In our drone motor, fourteen magnets need a magnetic return path behind them. 20,000 a year.

Datum: the seat inside the aluminium bell, on the axis, measured downward. The bell's bore is 27.2 mm and its rim ends 8.5 mm down; keep the last 0.8 mm free for balancing putty. The magnets' outer faces lie on a 24.66 mm diameter. They reach from 0.8 mm above the seat, where each has a nest cut into the bell, to 6.7 mm below it. Each is 3.7 mm wide and weighs 0.23 g. All joints are glued.

The field in the air gap is about 1.11 T over each magnet's width and a stator height of 7 mm. The rotor turns at 32,000 rpm. It has no seal against damp air.

The return path has to be iron, and between the magnets and the bell there is little more than 1.2 mm of radius. Mild steel S235 carries the flux cheaply. I turn the ring from tube and nickel plate it against rust.

The bore is 24.7 mm and the outside 27.16 mm, each with 0.04 mm on the diameter for glue. That leaves a wall of 1.23 mm. Half of each magnet's flux runs each way round the ring: 1.11 x 3.7 / 2 / 1.23 = 1.67 T, which is close to what this steel carries well, so I use all the radius there is.

The ring is 7 mm high. It covers the magnets' lower ends by 0.3 mm and leaves the putty's space free. At full speed its own mass and the magnets' pull stress it to about 23 MPa, a tenth of yield. A 0.2 mm chamfer on the upper outside edge leads it into the bell.

The model, in OpenSCAD:

```openscad
// Flux ring. Carries the magnets' flux at under 1.7 T, and seats against the teeth between the bell's nests.
//
// z points up from the top of the arm under the motor; the bell's seat is at z = 14.4 (RING_TOP).

$fn = 96;

STATOR_Z = 7.7;
GLUE_PLAY = 0.04;
SKIRT_BORE = 27.2;
RING_BORE = 24.7;
RING_H = 7;
MAGNET_H = 7.5;
NEST_DEPTH = 0.8;
MAGNET_TOP = STATOR_Z + MAGNET_H;
RING_TOP = MAGNET_TOP - NEST_DEPTH;

LEAD_IN = 0.2;

inner = RING_BORE / 2;
outer = (SKIRT_BORE - GLUE_PLAY) / 2;
low = RING_TOP - RING_H;

rotate_extrude()
    polygon([
        [inner, low],
        [outer, low],
        [outer, RING_TOP - LEAD_IN],
        [outer - LEAD_IN, RING_TOP],
        [inner, RING_TOP]
    ]);
```
